- Covers the leads and hoses of a moving head where they leave a cable chain and turn forward into the head.
- They must be laid first and covered afterwards, without unplugging.
- Datum: the top of a level shelf behind the head; x from midway between the head's two nozzles, y backward from the shelf's front edge.
- Shelf: to x = 28 on the right, 41 deep, 1.5 steel, open from below.
- Chain: comes from the left and ends at x = -22. It is 16 high, from y = 13.5 to 38.5.
- Leads: at 8 high, the outermost hose reaching x = 20.5 before it turns.
- The head's top is 28 above the shelf.
- Acceleration to and fro with every move, no other load. 200 a year.

Since the leads are already in place, the cover has to slide in over them from the right and be open toward chain and head. A strip of 1.5 mm DC01 with two bends does that: foot, side wall and roof. It is laser-cut, bent and powder-coated.

The roof is 20 mm above the shelf, which leaves 2.5 mm over the chain and stays below the head's top. It spans 56 mm, from x = -28 to 28, and so laps the chain's last link by 6 mm. The side wall stands outside the outermost hose by 6 mm.

The foot turns inward, under the hoses, and adds nothing to the width. It reaches in to x = 14, so the cover can't be lowered past the hoses; as it slides in, the foot and its nuts pass 3 mm below them. Two M3 clinch nuts in it take screws from below the shelf, so no tool has to pass between the leads. The cover is 37 mm deep and starts 4 mm behind the shelf's front edge.

The part in CadQuery (millimetres):

```python
"""Chain end cover. x is as in the brief; y = 77.5 is the shelf's front edge, and z = 83 its top."""

import cadquery as cq

CLINCH = {3: (4.2, 6.3, 1.5), 4: (5.4, 7.9, 2), 5: (6.4, 8.7, 2), 6: (8.7, 11, 4)}  # hole, body, height
WALL = 1.5
X_CHAIN_Y = 87.5  # from a datum 16 further back; in this program's y the chain's middle is at 103.5
HEAD_BACK = 77.5
SHELF_Z = 83
COVER_FOOT_SCREWS = [(19, 91), (19, 110)]

y0, y1 = HEAD_BACK + 4, X_CHAIN_Y + 31
top = SHELF_Z + 20
bend = 2 * WALL  # outside radius; the inside radius is WALL

result = (
    cq.Workplane("XZ", origin=(0, y0, 0))
    .moveTo(14, SHELF_Z)
    .lineTo(28 - bend, SHELF_Z)
    .tangentArcPoint((28, SHELF_Z + bend), relative=False)
    .lineTo(28, top - bend)
    .tangentArcPoint((28 - bend, top), relative=False)
    .lineTo(-28, top)
    .lineTo(-28, top - WALL)
    .lineTo(28 - bend, top - WALL)
    .tangentArcPoint((28 - WALL, top - bend), relative=False)
    .lineTo(28 - WALL, SHELF_Z + bend)
    .tangentArcPoint((28 - bend, SHELF_Z + WALL), relative=False)
    .lineTo(14, SHELF_Z + WALL)
    .close()
    .extrude(-(y1 - y0))
    .copyWorkplane(cq.Workplane("XY", origin=(0, 0, SHELF_Z + WALL)))
    .pushPoints(COVER_FOOT_SCREWS)
    .circle(CLINCH[3][0] / 2)
    .cutBlind(-WALL)
)
```
